- Foot of the pedestal under a palletizing robot; it spreads the load into a concrete floor.
- Datum: centre of the plate.
- Above: a steel tube, 690 mm outside with a 10 mm wall, centred and welded on.
- Below: a grouted floor with twelve M20 resin anchors, evenly spaced on a 1,080 mm circle, the first at 0°.
- The plate must be levelled on the anchors before grouting.
- Load: 25 kN m of overturning in an emergency stop, 33 kN m of twist in an overrun.
- Room: a 1,300 mm circle on the floor.
- Dry hall. 300 a year.

The anchors hold the plate down outside the tube, so bending at the tube sets the thickness. The worst anchor carries 4 x 25 kN m / (12 x 1.08 m) = 7.7 kN at 195 mm from the tube. Over its 181 mm share of the tube's rim, a 20 mm plate sees about 125 MPa. A 12 mm plate would see about 345 MPa, beyond the 235 MPa yield of S235.

The ring is plasma-cut from plate and drilled in a jig. Its 1,160 mm outside leaves 29 mm of metal beyond the 22 mm anchor holes. The 560 mm bore removes 39 kg where nothing is fastened and leaves 55 mm inside the tube for the weld.

Four M20 threads lie on the anchor circle, midway between anchors. Jack screws in them level the plate while it is grouted. The upper outer edge has a 1 mm chamfer.

CAD program (OpenSCAD, mm):

```openscad
// Floor plate.

$fn = 48;

CLEAR_M20 = 22;
TAP_M20 = 20;

FLOOR_D = 1160;
FLOOR_T = 20;
PEDESTAL_BORE = 560;
PLATE_EDGE = 1;  // chamfer on the upper outer edge
BOLT_CIRCLE_D = 1080;

eps = 0.01;

module bolt_circle(d, count, start = 0) {
    for (k = [0 : count - 1])
        rotate(start + 360 * k / count)
            translate([d / 2, 0])
                children();
}

module plate() {
    rotate_extrude($fn = 180)
        polygon([
            [PEDESTAL_BORE / 2, 0],
            [FLOOR_D / 2, 0],
            [FLOOR_D / 2, FLOOR_T - PLATE_EDGE],
            [FLOOR_D / 2 - PLATE_EDGE, FLOOR_T],
            [PEDESTAL_BORE / 2, FLOOR_T]
        ]);
}

module holes() {
    // anchors
    bolt_circle(BOLT_CIRCLE_D, 12)
        circle(d = CLEAR_M20);

    // levelling taps, for jack screws while the plate is grouted
    bolt_circle(BOLT_CIRCLE_D, 4, 45)
        circle(d = TAP_M20);
}

difference() {
    plate();

    translate([0, 0, -eps])
        linear_extrude(height = FLOOR_T + 2 * eps)
            holes();
}
```
